Inside a dispenser's hood, a sliding finger guard needs a guide. The guard is a 3 mm plate, 116 wide and 190 long, with a leg on its left edge, 61 deep and leaning out 3°. It weighs about 0.9 N and slides back 126 mm by hand.

Datum: the guard's top right front corner when shut; distances run left, back and up. The guide may begin 149 back and end by 316. It hangs from four bosses with faces 5 up, at 20 and 70 left, 160 and 295 back, for 2.9 mm screws with heads 2.4 high. The roof is 10.5 up.

A 4.2 mm screw standing up from the guard, at 106.5 left and 181 back, must stop it at both ends. A press-in ball plunger, 4 x 5, meets a dimple at 97 left, 158 back. A reed switch, 24 x 8 x 5, sits above the guide and senses a magnet at 97 left, 170 back.

We build 1,000 a year.

The guard needs the same ways along its whole travel, so the guide is a 6063 extrusion with 2 mm walls, cut 166 mm long. It is open underneath, so the die needs no mandrel. Slot and holes are milled, then it is anodised and PTFE-coated, because the ways run dry. Aluminium also lets the magnet's field through to the reed switch.

Only the edges of the guard's top are guided. A lip carries the right edge, with a rib 0.4 mm above it; a second rib lies over the dimple and magnet. The leg stands on a plain ledge. When shut, 41 mm of guard stays inside, so this play lets the front droop 0.4 x 149 / 41 = 1.5 mm.

Between the ribs, 3 mm of room clears the screw heads. The stop slot is 126 + 4.2 = 130.2 mm long, so the guard's own screw ends both strokes. The second rib is 4.6 mm thick with the top wall, enough to hold the ball plunger.

The part in build123d (millimetres):

```python
"""Cover guide."""

from math import radians, tan
from build123d import *

Y = Vector(0, 1, 0)
Z = Vector(0, 0, 1)
CUT = Mode.SUBTRACT
WALL = 3
COVER_W = 116
COVER_H = 61
COVER_LEAN = 3
COVER_TRAVEL = 126
COVER_STOP = (-106.5, 181, -11)
COVER_DETENT = (-97, 158)
GUIDE_Y, GUIDE_TOP = (149, 315), 5
GUIDE_SCREWS = [(x, y, GUIDE_TOP - 2) for x in (-70, -20) for y in (160, 295)]


def facing(point, normal):
    return Plane(Vector(point), z_dir=normal).location


def shape(*corners):
    """A face through corners (x, y) or (x, y, radius)."""
    with BuildSketch() as sketch:
        Polygon(*[c[:2] for c in corners], align=None)
        for c in corners:
            if c[2:] and c[2]:
                fillet(sketch.vertices().sort_by_distance((*c[:2], 0))[0], c[2])
    face = sketch.face()
    return face if face.normal_at().Z > 0 else -face


def push_y(face, y0, y1, mode=Mode.ADD):
    """Extrudes a front view (x, z) from y0 to y1."""
    extrude(Pos(Y=y0) * (Plane.XZ * face), y1 - y0, dir=Y, mode=mode)


def drill(points, along, *steps):
    """Holes at the points, in steps of (diameter, depth)."""
    for d, depth in steps:
        with Locations(*[facing(p, along) for p in points]):
            Cylinder(d / 2, depth, align=(Align.CENTER, Align.CENTER, Align.MIN), mode=CUT)


def leg_x(z):
    """The outside of the cover's leg at height z."""
    return -COVER_W + z * tan(radians(COVER_LEAN))


def guide_section():
    """An extrusion with dry-lubricated ways. It guides both edges of the cover's top with 0.4 of play; the leg only stands on a ledge"""
    low, top, rib, leg = -COVER_H, GUIDE_TOP, COVER_DETENT[0], lambda z, out: (leg_x(z) - out, z)
    return shape((2.4, top, 1), (*leg(top, 4), 2), (*leg(low - 2, 4), 1), (*leg(low - 2, -5.2), 0.5), (*leg(low, -5.2), 0.5), leg(low, 2),
                 leg(-15, 2), leg(-13, 0.4), leg(-9, 0.4), leg(-7, 2), (*leg(top - 2, 2), 1), (rib - 3.5, top - 2), (rib - 3.5, 0.4, 0.5), (rib + 3.5, 0.4, 0.5), (rib + 3.5, top - 2),
                 (-6, top - 2), (-6, 0.4, 0.5), (-3.5, 0.4, 0.5), (-3.5, top - 2), (0.4, top - 2), (0.4, -WALL), (-5, -WALL, 0.5), (-5, -WALL - 2, 0.5), (2.4, -WALL - 2, 1))


with BuildPart() as guide:
    push_y(guide_section(), *GUIDE_Y)
    with BuildSketch(Plane.XY.offset(GUIDE_TOP)), Locations((COVER_STOP[0], COVER_STOP[1] + COVER_TRAVEL / 2)):
        SlotOverall(COVER_TRAVEL + 4.2, 6, rotation=90)
    extrude(amount=-2, mode=CUT)
    drill(GUIDE_SCREWS, Z, (3.4, 2))
    drill([(*COVER_DETENT, 0)], Z, (3.98, GUIDE_TOP))

result = guide.part
```
